A panel-washing robot has a cross bridge that anchors its safety rope. At each end the bridge needs a seat on the frame's side plate.
- Datum: the plate's inner face, and the midpoint between two 6.6 mm holes in it, level and 72 mm apart.
- The plate is 8 mm thick and can be reached from outside.
- The bridge's underside lies 6 mm above the datum. It is 60 mm wide and ends 5 mm short of the plate.
- The bridge has two 8 mm holes, 13 mm from the plate and 22 mm either side of the datum, reached from above.
- A rope catch puts 1,250 N along the plate on each seat, with a moment of 220 N m in the plate's plane.
- Damp air; 600 a year.

The seat is a short bar, so I saw it from 12 × 20 mm flat 6061 and drill and tap it. No face needs milling. It is 90 mm long, which leaves 9 mm beyond the plate's holes.

Those two holes meet M6 threads that run through the full 20 mm depth. The moment loads each screw with 220 / 0.072 = 3.1 kN across its axis, which an M6 stainless screw carries. Two more M6 threads run through the 12 mm height for the bridge. At 13 mm from the plate they leave 7 mm to the free edge.

All threads go right through, so taps and chips run clear. Since every hole is through and the bar is symmetrical, one part serves both sides of the robot. Tumbling takes off the saw burrs, and bare 6061 stands the damp.

CAD program (FreeCAD, mm):

```python
"""Ledge. z = 0 lies on the side plate; x runs along it."""

import FreeCAD as App
import Part
from FreeCAD import Vector

SIDES = (1, -1)  # right, left
Y = Vector(0, 1, 0)
Z = Vector(0, 0, 1)
SIDE_IN = 144
LEDGE, LEDGE_BOLT = (90, 12, 20), 36  # a bar on each side plate that the bridge lies on: length, height, width
BRIDGE_BOLT = (131, 22)
THREAD = 6  # M6, tapped right through

length, height, width = LEDGE
ledge = Part.makeBox(length, height, width, Vector(-length / 2, -height / 2, -width))

holes = []
for i in SIDES:
    holes.append(Part.makeCylinder(THREAD / 2, width + 2, Vector(i * LEDGE_BOLT, 0, 1), -Z))
for i in SIDES:
    at = Vector(i * BRIDGE_BOLT[1], height / 2 + 1, BRIDGE_BOLT[0] - SIDE_IN)
    holes.append(Part.makeCylinder(THREAD / 2, height + 2, at, -Y))

result = ledge.cut(holes)
Part.show(result)
```
